A palletizing robot's base is bolted onto a welded steel pedestal. This part is the seat between them and must give the base a true, flat face, although the pedestal distorts in welding.

Positions are in mm from the vertical turning axis.
- Below: the pedestal's top plate, 530 square and 15 thick, with a 300 opening that must stay clear for the motor.
- Above: a base plate 464 across and 19 thick.
- Six M12 × 40 screws pass down into threads in the top plate, at x = −208, 0 and 208 on both y = −208 and y = 208.
- Two 10 mm dowels, 40 long, start at the top plate's underside, at (−190, 0) and (110, 190).
- A jacking screw presses down at (208, 0).
- Load: about 1.2 kN m tipping, 1.6 kN m twisting.
- 60 a year, indoors, with splashes.

The face has to be cut after welding, so I add a separate plate that can lose metal without thinning the pedestal's top. It is laser-cut from S235, which welds readily to the top, and is then faced on the finished pedestal.

The faced pad is 7 mm thick. An M12 × 40 screw passes 19 mm of base plate and 7 mm of pad, which leaves 14 mm of thread in the 15 mm top. The dowels stand 18 mm proud for the base plate.

At 456 mm square, the pad keeps 13 mm of metal outside the 13.5 mm screw holes and lies well inside the top, with room for a weld all round. Its 320 mm opening stands 10 mm back from the top's opening, so a weld fits there too. The dowel holes are reamed through pad and top together, with a lead-in at the mouth. The pad stays solid under the jacking screw.

CAD program (build123d, mm):

```python
"""Pedestal pad. It is faced on the welded pedestal."""

from build123d import *

LEAD_IN = 0.5
METRIC = {3: (0.5, 3.4, 5.5, 2.5), 4: (0.7, 4.5, 7, 3), 5: (0.8, 5.5, 8.5, 4), 6: (1, 6.6, 10, 5), 8: (1.25, 9, 13, 6), 10: (1.5, 11, 16, 8), 12: (1.75, 13.5, 18, 10)}
PAD_W, PAD_T, PAD_HOLE = 456, 7, 320  # the mounting face, on the pedestal's top
BASE_BOLT = 208
BASE_BOLTS = [(x * BASE_BOLT, y * BASE_BOLT) for y in (-1, 1) for x in (-1, 0, 1)]
BASE_DOWELS = [(-190, 0), (110, 190)]
MIDDLE_DOWN = (Align.CENTER, Align.CENTER, Align.MAX)


def at(spots, z):
    """Places for holes that start on the face at z."""
    return Locations(*[(x, y, z) for x, y in spots])


def seat(diameter, depth):
    """A fitting bore with its lead-in."""
    Hole(diameter / 2, depth)
    Cone(diameter / 2, diameter / 2 + LEAD_IN, LEAD_IN, align=MIDDLE_DOWN, mode=Mode.SUBTRACT)


def clear(size):
    return METRIC[size][1]


with BuildPart() as pad:
    with BuildSketch():
        RectangleRounded(PAD_W, PAD_W, 3)
        Circle(PAD_HOLE / 2, mode=Mode.SUBTRACT)
    extrude(amount=PAD_T)
    with at(BASE_BOLTS, PAD_T):
        Hole(clear(12) / 2)
    with at(BASE_DOWELS, PAD_T):
        seat(10, PAD_T)

result = pad.part
```
